We need a lid for the batteries and avionics on top of a cargo drone: 60 a year, taken off by hand at every battery change.

Datum: the middle of the deck's upper face. The lid rests on a foam gasket that is pressed to 2.5 mm and runs round the deck from 202 to 209 mm out at the sides and 160 to 167 mm at front and back. Wedges on the battery trays centre the lid: 8 mm up, they reach 204.1 mm out at the sides and 162.1 mm at front and back. Two battery packs, each 160 wide and 300 long, stand at x = ±112. They reach 126 mm up, with a 38 x 29 mm bevel on the outer top edge, and their handles reach 152 mm.

A toggle catch pulls down at the middle of each side, on a keeper with two M3 screws 22 and 31 mm up from the lid's rim. Warm air must leave at the back, near the top. Blades sweep to within 311 mm of the centre. Sun, showers, -10 to 40 °C.

A large thin shell at 60 a year suits vacuum forming: one simple tool and no seams. ASA stands up to sun. The shell is 2 mm thick, and forming asks for draft and soft edges, so the walls lean in by 4 degrees and the radii run from 7 mm at the end edges to 60 mm at the crown.

At the rim it measures 414 x 330 mm, which puts the edge on the gasket all round. The roof is 161 mm high in the middle, about 6 mm over the ends of the handles' grips, and falls to about 131 mm at front and back, where nothing below stands higher than the packs' ends. The sloped shoulders follow the packs' bevels and save height at the sides. The packs' ends set the end height in CANOPY_ROWS: at 126 mm the bevels' top corners would have only 1.2 mm of room there, which the packs' play and the tolerance of forming can use up. So it is 129 mm, which gives 3.2 mm.

Two 3.4 mm holes in each side take the keeper's screws. Seven 12 mm holes in the back, 100 mm up, give about 790 mm² for warm air. All are drilled in a jig after trimming.

The holes in the back lean 4 degrees skyward, and left open they would let a shower in onto the avionics. So a hood, glued up from flat 2 mm ASA sheet, is bonded over them after drilling: 150 mm wide, 10 mm clear of the wall, closed at top and sides, and reaching 15 mm below the holes. Its roof slopes outward, so that no water stands against the wall, and its lower edge lies about 6 mm out past the rim. Its mouth of about 1,460 mm² leaves the air its way.

CAD program (CadQuery, mm):

```python
"""Canopy. z = 0 is its rim, 2.5 mm above the deck; the back is at +y."""

from math import radians, tan
import cadquery as cq

CLEAR = {3: 3.4, 4: 4.5, 5: 5.5, 6: 6.6, 12: 12.5}
SIDE_BEAM_X = 207
CANOPY_X, CANOPY_Y, CANOPY_DRAFT, CANOPY_WALL, CANOPY_EDGE, SHOULDER_R, CROWN_R = SIDE_BEAM_X, 165, 4, 2, 7, 24, 60
CANOPY_ROWS = [(22, CANOPY_X, 102, 142, 161), (CANOPY_Y, 205, 96, 158, 129)]  # y, half width at the rim, shoulder height, crown's half width, height
CANOPY_VENT_X, CANOPY_VENT_Z, CANOPY_VENT_D = range(-60, 61, 20), 100, 12  # air outlets in the back
VENT_HOOD = (150, 10, -21, 8)  # width, room before the wall; lower edge and eaves, from the outlets' middle
KEEPER_Z = 22
KEEPER_SCREW_Y = (0, 9)
CANOPY_LEAN = tan(radians(CANOPY_DRAFT))


def drill(plane, points, d, depth, above=0):
    return cq.Workplane(plane).workplane(offset=above).pushPoints(points).circle(d / 2).extrude(-(depth + above))


SKIRT = 12  # the sections run on so far below the rim, and the room inside half as far


def canopy_section(y, width, shoulder, crown, height, inset):
    side = [(width + SKIRT * CANOPY_LEAN, -SKIRT), (width - shoulder * CANOPY_LEAN, shoulder), (crown, height)]
    outline = side + [(-x, z) for x, z in reversed(side)]
    wire = cq.Wire.makePolygon([cq.Vector(x, y, z) for x, z in outline], close=True)
    wire = wire.fillet2D(CROWN_R, [v for v in wire.Vertices() if abs(v.Z - height) < 0.1])
    wire = wire.fillet2D(SHOULDER_R, [v for v in wire.Vertices() if abs(v.Z - shoulder) < 0.1])
    if inset:
        wire = wire.offset2D(-inset, "intersection")[0]
    return wire


def canopy_body(inset):
    """The canopy as a solid, or the room that lies so far inside it."""
    rows = [(-y, *row) for y, *row in reversed(CANOPY_ROWS)] + CANOPY_ROWS
    loft = cq.Solid.makeLoft([canopy_section(*row, inset) for row in rows], True)
    low, high = (-SKIRT / 2 if inset else 0), 200
    y_low, y_high = (CANOPY_Y - inset - z * CANOPY_LEAN for z in (low, high))
    ends = (
        cq.Workplane("YZ")
        .polyline([(-y_low, low), (y_low, low), (y_high, high), (-y_high, high)])
        .close()
        .extrude(CANOPY_X + SKIRT, both=True)
    )
    return (
        cq.Workplane(obj=loft)
        .intersect(ends)
        .faces("<Y or >Y")
        .edges("not <Z")
        .fillet(CANOPY_EDGE - inset)
    )


VENT_ORIGIN = (0, CANOPY_Y - CANOPY_VENT_Z * CANOPY_LEAN, CANOPY_VENT_Z)
CANOPY_BACK = cq.Plane(VENT_ORIGIN, (1, 0, 0), (0, 1, CANOPY_LEAN))
KEEPER_FRAMES = [
    cq.Plane((s * (CANOPY_X - KEEPER_Z * CANOPY_LEAN), 0, KEEPER_Z), (0, s, 0), (s, 0, CANOPY_LEAN)) for s in (-1, 1)
]
VENT_HOOD_SIDE = cq.Plane(VENT_ORIGIN, (0, 1, CANOPY_LEAN), (1, 0, 0))  # x points out of the back, y up along it


def make_vent_hood():
    """Bonded over the air outlets to keep rain out; it is open only below, and its roof slopes outward."""
    width, room, low, eaves = VENT_HOOD

    def body(inset):
        out, top = room + CANOPY_WALL - inset, eaves - inset * tan(radians(22.5))
        return (
            cq.Workplane(VENT_HOOD_SIDE)
            .polyline([(0, low), (out, low), (out, top), (0, top + out)])
            .close()
            .extrude(width / 2 - inset, both=True)
        )

    return body(0).cut(body(CANOPY_WALL))


canopy = canopy_body(0).cut(canopy_body(CANOPY_WALL))
for frame in KEEPER_FRAMES:
    canopy = canopy.cut(drill(frame, [(0, y) for y in KEEPER_SCREW_Y], CLEAR[3], CANOPY_WALL + 1, above=1))
canopy = canopy.cut(drill(CANOPY_BACK, [(x, 0) for x in CANOPY_VENT_X], CANOPY_VENT_D, CANOPY_WALL + 1, above=1))

result = canopy.union(make_vent_hood())
```
